Four wafer holders turn on their own axes while a carrier takes them round. You're designing the housing for one holder's two bearings, at the end of a carrier arm. We need 120 a year.

The datum is where the holder's upright axis meets the arm's axis.
- Arm: round 304 stainless, 10 mm in diameter, ending 12.5 mm from the datum.
- Bearings: 608, 8 × 22 × 7 mm, in 440C steel, run dry. Their outward faces lie 11 mm above and below the datum. The outer ring's side face runs from 19.2 to 22 mm diameter; nothing may touch the inner ring.
- Room: a gear's hub 13 mm above, a flange 15 mm below.

The holder's axis must end up 100 mm from the carrier's and parallel to it, since gears mesh there. Under 1 kg hangs from the bearings. A jammed holder takes 3.5 N m / 0.1 m = 35 N sideways. It works in vacuum at up to 220 °C, without grease.

Heat decides the material. Between 20 and 220 °C a 304 housing would outgrow a 22 mm ring of 440C by about 7 × 10⁻⁶ × 22 × 200 = 0.03 mm, and the ring would come loose. Stainless 430 expands almost as 440C does, so the fit stays as it was made. The seats are drawn at 21.996 mm, the middle of K7, which runs from 21.985 to 22.006 mm. A 608's outer ring measures 21.991 to 22.000 mm, so it sits anywhere from 0.015 mm tight to 0.015 mm loose. That will do: the gears always push from the same side of the cup, so the load doesn't travel round the outer ring, and the holder's shaft carries the lower bearing from beneath.

The cup is turned, 30 mm outside and 22 mm high, with a seat 7 mm deep at each end, so both bearings finish flush. The 8 mm between them has a bore of 19.5 mm. That shoulder touches the outer rings only, and it sets the bearings' centres 15 mm apart against tilting.

A flat-bottomed pocket in the side, 10 mm wide and 2.5 mm deep, takes the arm's end and locates it for welding. At its thinnest, behind a seat, 1.5 mm of wall remains.

Welding pulls the arm, so the seats are only rough-drilled before it. They are bored to size in the welded carrier, measured from its centre bore, which gives the gears their 100 mm.

The part in build123d (millimetres):

```python
"""Bearing cup. Its seats are bored in the welded carrier, measured from the carrier's centre bore, which gives the gears their centre distance."""

import math
from build123d import *

ARM_D = 10
CUP_D, CUP_H, CUP_SEAT, CUP_FIT, BEARING = 30, 22, 2.5, 0.004, (8, 22, 7)  # 608
CUP_LAND = 1.25
X = Vector(1, 0, 0)
Z = Vector(0, 0, 1)
O = (0, 0, 0)
ADD, CUT = Mode.ADD, Mode.SUBTRACT


def face_plane(point, way):
    """The plane through point that looks along way; its y is up where it can be."""
    way = Vector(way)
    return Plane(point, x_dir=X if abs(way.Z) > 0.999 else Z.cross(way), z_dir=way)


def facing(point, way, turn=0):
    return face_plane(point, way).location * Rot(Z=turn)


def rod(d, start, way, length, mode=ADD):
    with Locations(facing(start, way)):
        Cylinder(d / 2, length, align=(Align.CENTER, Align.CENTER, Align.MIN), mode=mode)


def bent_line(points, radii, closed=False):
    """Straights through the points, each corner rounded to its radius."""
    points, knots = [Vector(*p) for p in points], []
    for k, (p, r) in enumerate(zip(points, radii)):
        if not r:
            knots.append((p, None, p))
            continue
        back, on = (points[k - 1] - p).normalized(), (points[(k + 1) % len(points)] - p).normalized()
        half = math.radians(back.get_angle(on)) / 2
        knots.append((p + back * (r / math.tan(half)), p + (back + on).normalized() * (r / math.sin(half) - r), p + on * (r / math.tan(half))))
    with BuildLine() as line:
        for k, (first, middle, last) in enumerate(knots):
            if middle is not None:
                ThreePointArc(first, middle, last)
            following = knots[(k + 1) % len(knots)][0]
            if (closed or k + 1 < len(knots)) and (following - last).length > 1e-6:
                Line(last, following)
    return line.wire()


def outline(points):
    """A face from corners (u, v) or (u, v, radius)."""
    return Face(bent_line([p[:2] for p in points], [p[2] if len(p) > 2 else 0 for p in points], closed=True))


def turned(profile, start=O, way=Z, mode=ADD):
    """Revolves corners (radius, height) about way."""
    revolve(facing(start, way) * (Plane.XZ * outline(profile)), Axis(start, way), mode=mode)


with BuildPart() as p:
    seat, end, land = (BEARING[1] - CUP_FIT) / 2, CUP_H / 2, CUP_H / 2 - BEARING[2]  # bearing seat K7
    turned([(seat, -end), (CUP_D / 2, -end), (CUP_D / 2, end), (seat, end), (seat, land), (seat - CUP_LAND, land), (seat - CUP_LAND, -land), (seat, -land)])
    rod(ARM_D, (CUP_SEAT - CUP_D / 2, 0, 0), -X, CUP_SEAT + 1, CUT)

result = p.part
```
